On each side of an A-frame pool ladder one handrail gives the bather a hold at least 450 mm above a platform whose top is 1,452 mm up, and alone keeps the two flights at their angle. From the ladder's middle at ground level, the legs' centre lines start 537 mm out and lean inward at 14.5°; the legs are 68 x 40 mm, grooved 15 mm wide and 9 mm deep down both broad faces, with shoulders 1,355 mm along them to stand on, ends at 1,495 to 1,505 mm and screws at 1,479 mm, 20 mm either side of the line. Two platform pegs of 35 mm enter 30 mm deep at a height of 1,430 mm, 69 mm either side of the middle, with up to 1,110 N between them, while each leg tries to splay with 110 N·m; the pool wall reaches 1,372 mm, the owner can set the rail 50 mm lower, or 100 mm with the legs cut to 1,445 mm, and 40,000 are needed a year.

Grip, crossbar and both leg joints go into one HDPE piece, because any joint between them would have to carry the splay. It is blown flat, with the window pinched out, and a router then cuts the closed sockets open.

The sockets hold 90 to 150 mm of leg, so 110 N·m presses on their walls with up to 1.2 kN. No tool forms their bore, hence 0.8 mm of play a side. Grooves 8 mm deep in their faces stand inside as splines and run in the legs' grooves. Beside each socket the two skins are pressed into a 4 mm web, which closes the socket into a tube.

The crossbar's underside is at 1,400 mm, clear of the wall, and its two 36 mm holes take the pegs. The loop is a bar of about 43 x 44 mm that rises to 1,966 mm. Shallow lines 50 and 100 mm above the sockets' mouths show where to saw.

The model, in CadQuery:

```python
"""Handrail, lying on its parting plane: X runs out from the ladder's middle, Y up from the ground."""

from math import cos, radians, sin, tan
import cadquery as cq

WALL = 3.5  # mean wall of every blown piece, whose corners come out thinner
POOL = 1.8  # the melt rounds the inside corners
DRAFT, GAP, BREAK = 2, 0.5, 3
CLEAR = 5.2
WEB_T = 4
LEAN = 14.5
LEG_X = 537
COS, SIN, TAN = cos(radians(LEAN)), sin(radians(LEAN)), tan(radians(LEAN))
LEG_W = 68
LEG_T = 40
LOBE = 17
SCREW_U, SCREW_S = 20, 1479
CUTS = (0, 50, 100)  # sawn off the sockets for walls of 54, 52 and 48 in, which the platform then clears by 37, 40 and 93; for the last the legs are sawn to 1445, to go in
TOP, POST_W, POST_X, POST_LEAN, LOOP_R, FRAME_T = 1966, 43, 167.5, 4.7, 96, 44
SHOULDER_Z, SILL_Z, BAR_Z, CREASE_Z = 1555, 1537, 1400, 1464
SOCKET_PLAY = 0.8  # no tool forms a socket's bore: the leg still goes in at a wall of 4.3
SOCKET_W, SOCKET_T = LEG_W + 2 * (WALL + SOCKET_PLAY), LEG_T + 2 * (WALL + SOCKET_PLAY)
MOUTH_S, SOCKET_TOP, DOME = 1355, 1562, 35
LINE_W, LINE_DEPTH = 7, 4
SPLINE_DEPTH = 8  # inside a socket its grooves stand as splines, which run in the leg's
DECK_Z = 1430
PEG_X = 69
PEG_D = 35
SIDES = (1, -1)


def slope_of(angle):
    return tan(radians(angle))


def leg_x(z):
    return LEG_X - z * TAN


def line(x, lean):
    """A leaning edge: gives its point at height z, moved aside."""
    return lambda z, aside=0: (x + aside + z * slope_of(lean), z)


def rounded(points, radii):
    """A polygon with a radius at each corner."""
    corners = [cq.Vector(x, y, 0) for x, y in points]
    shape = cq.Workplane("XY")
    for i, (corner, radius) in enumerate(zip(corners, radii)):
        back = (corners[i - 1] - corner).normalized()
        onward = (corners[(i + 1) % len(corners)] - corner).normalized()
        half = back.getAngle(onward) / 2
        start = corner + back * (radius / tan(half))
        middle = corner + (back + onward).normalized() * (radius / sin(half) - radius)
        end = corner + onward * (radius / tan(half))
        shape = shape.lineTo(start.x, start.y) if i else shape.moveTo(start.x, start.y)
        shape = shape.threePointArc((middle.x, middle.y), (end.x, end.y))
    return shape.close()


def mirrored(half, radii):
    """A rounded polygon that is symmetric about Y."""
    return rounded(half + [(-x, y) for x, y in half[::-1]], radii + radii[::-1])


def grown(outline, by):
    return outline.offset2D(by) if by else outline


def both(shapes):
    return shapes + [shape.mirror("XY") for shape in shapes]


def slab(outline, thick, radius, skin, window=None):
    """A round-edged plate, drafted both ways from the parting plane."""
    by, height = skin / cos(radians(DRAFT)), thick / 2 - skin
    half = grown(outline, -by).extrude(height, taper=DRAFT)
    if window is not None:
        half = half.cut(grown(window, by).extrude(height, taper=-DRAFT))
    half = half.faces(">Z").edges().fillet(max(radius - skin, POOL))
    return half.union(half.mirror("XY"))


def dent(length, width, z, depth, skin, slope=DRAFT, blend=1):
    """A cutter for a drafted slot in the face at level z, from its floor to 10 above the face."""
    by = 2 * (skin / cos(radians(slope)) - (depth + skin) * slope_of(slope))
    cutter = (
        cq.Workplane("XY", origin=(0, 0, z - depth - skin))
        .slot2D(length + by, width + by)
        .extrude(10 + depth + skin, taper=-slope)
    )
    if skin:
        cutter = cutter.faces("<Z").edges().fillet(blend * skin)
    return cutter.val()


def carved(body, cutters):
    return cq.Workplane(obj=body.val().cut(*cutters).clean())


def rims(body, before, cutters):
    """The edges along which the cutters broke through the surface."""
    old = cq.Compound.makeCompound([e for shape in (before.val(), *cutters) for e in shape.Edges()])
    return body.edges().filter(
        lambda e: old.distance(cq.Vertex.makeVertex(*e.positionAt(0.5).toTuple())) > 1e-3
    )


def socket_place(side, u=0, s=0, z=0, turn=0):
    """A place in a socket's own frame: u across it, s along it."""
    return cq.Location((side * LEG_X, 0, 0), (0, 0, 1), side * LEAN) * cq.Location((u, s, z), (0, 0, 1), turn)


def handrail_form(skin):
    """As blown: a dome still closes each socket."""
    post = line(POST_X + SHOULDER_Z * slope_of(POST_LEAN), -POST_LEAN)
    stub = SOCKET_W / 2 - 2
    stubs = [socket_place(1, u, s).toTuple()[0][:2] for u, s in ((-stub, MOUTH_S + 30), (stub, MOUTH_S + 30), (stub, SOCKET_TOP + 22))]
    outline = mirrored([(leg_x(BAR_Z) - stub / COS, BAR_Z), *stubs, post(SHOULDER_Z), post(TOP)], [8, 14, 14, 14, 6, LOOP_R])
    window = mirrored([post(SILL_Z, -POST_W - 26), post(SILL_Z + 36, -POST_W), post(TOP - POST_W, -POST_W)], [5, 5, LOOP_R - POST_W])
    socket = mirrored([(SOCKET_W / 2, MOUTH_S - DOME), (SOCKET_W / 2, SOCKET_TOP)], [12, 12])

    groove = dent(164, LINE_W, SOCKET_T / 2, SPLINE_DEPTH, skin, 15, 0.65)
    grooves = both([groove.moved(socket_place(side, 0, MOUTH_S + 108, turn=90)) for side in SIDES])
    # over the bar that takes the pegs
    creases = both([
        dent(length, LINE_W, FRAME_T / 2, LINE_DEPTH, skin, 15, 0.8).moved(cq.Location((x, CREASE_Z, 0)))
        for x, length in ((0, 2 * PEG_X - 12), (PEG_X + 26, 40), (-PEG_X - 26, 40))
    ])
    # at the bar's ends the two skins are pressed into one, so that each socket is a closed tube up to the crease
    web = dent(100, LINE_W + 3, FRAME_T / 2, (FRAME_T - WEB_T) / 2, skin, 1)
    webs = both([
        web.moved(socket_place(side, -side * (SOCKET_W + LINE_W) / 2, (CREASE_Z + SOCKET_W / 2 * SIN) / COS - 44, turn=90))
        for side in SIDES
    ])

    plate = slab(outline, FRAME_T, 12, skin, window)
    handrail = carved(plate, creases)
    if not skin:
        handrail = rims(handrail, plate, creases).fillet(BREAK)
    plate = handrail
    handrail = carved(plate, webs)
    if skin:
        handrail = rims(handrail, plate, webs).filter(lambda e: e.positionAt(0.5).y < BAR_Z + 2 * skin).fillet(1)

    tube = slab(socket, SOCKET_T, 10, skin).val()
    for side in SIDES:
        handrail = handrail.union(cq.Workplane(obj=tube.moved(socket_place(side))))
    plain = handrail
    handrail = carved(plain, grooves)
    if not skin:
        handrail = rims(handrail, plain, grooves).fillet(BREAK)
        # to saw along
        mark = cq.Workplane("XY", origin=(0, 0, SOCKET_T / 2 + 1)).rect(18, 1).extrude(-1.2, taper=DRAFT).val()
        marks = [mark.moved(socket_place(side, u * LOBE, MOUTH_S + cut)) for side in SIDES for u in SIDES for cut in CUTS[1:]]
        handrail = carved(handrail, both(marks))

    eye_r = PEG_D / 2 + GAP + skin
    eye = cq.Solid.makeCone(eye_r, eye_r + FRAME_T * slope_of(1), FRAME_T)
    return carved(handrail, both([eye.moved(cq.Location((x * PEG_X, DECK_Z, 0))) for x in SIDES]))


SOCKET_SCREWS = [socket_place(side, u * SCREW_U, SCREW_S).toTuple()[0][:2] for side in SIDES for u in SIDES]

drills = (
    cq.Workplane("XY", origin=(0, 0, SOCKET_T / 2 + 2))
    .pushPoints(SOCKET_SCREWS)
    .circle(CLEAR / 2)
    .extrude(-10)
)
handrail = handrail_form(0).cut(handrail_form(WALL)).cut(drills)

# the domes are sawn off
dome = cq.Workplane("XY").box(2 * SOCKET_W, 2 * DOME, 2 * SOCKET_T).val()
for side in SIDES:
    handrail = handrail.cut(cq.Workplane(obj=dome.moved(socket_place(side, 0, MOUTH_S - DOME))))

result = handrail
```
